Two steel links carry a lifter's sling eye, and a pin joins them at each end. Something has to keep the links on the pins, and that is this part.

- Pin: 20 mm diameter, with an M6 thread 13 mm deep in its end.
- Link: 8 mm thick and 42 mm wide with a rounded end, on a 20.5 mm hole. The pin's end stands 0.2 mm proud of it.
- The link must stay free to turn on the pin.
- If the hook pulls 10° askew, the link pushes outward with 1.5 kN.
- Hands and webbing slings brush past, so nothing may snag or cut.
- Stay within the link's width.
- Outdoors; 800 a year.

A round washer with a sunk screw does it. The cap is 34 mm across, 4 mm inside the link's edge all round, and overlaps the link's hole by 6.75 mm. The 1.5 kN side push spreads over that ring at under 3 MPa, and puts about 75 MPa on the M6 screw.

Since the pin stands 0.2 mm proud, the cap clamps against the pin and the link keeps its play.

The cap is 6 mm thick. A 6.6 mm hole with a 13.5 mm countersink sinks the screw's head flush, with plain metal left beneath the cone. A 1 mm chamfer takes the sharp edge off for hands and webbing.

It is turned from 304 bar. Stainless has no coating for the sling to rub through.

CAD program (FreeCAD, mm):

```python
"""Link cap."""

import FreeCAD as App
import Part
from FreeCAD import Vector

CLEAR = {3: 3.4, 4: 4.5, 5: 5.5, 6: 6.6, 8: 9}  # ISO 273 medium
CSK_M6 = 13.5
LINK_CAP_D = 34
LINK_CAP_T = 6

cap = Part.makeCylinder(LINK_CAP_D / 2, LINK_CAP_T)
top_edges = [e for e in cap.Edges if e.CenterOfMass.z > LINK_CAP_T - 0.01]
cap = cap.makeChamfer(1, top_edges)

hole = Part.makeCylinder(CLEAR[6] / 2, LINK_CAP_T + 2, Vector(0, 0, -1))
csk_depth = (CSK_M6 - CLEAR[6]) / 2  # 90 degree countersink
csk = Part.makeCone(CLEAR[6] / 2, CSK_M6 / 2, csk_depth, Vector(0, 0, LINK_CAP_T - csk_depth))
cap = cap.cut(hole).cut(csk)

result = cap
Part.show(result)
```
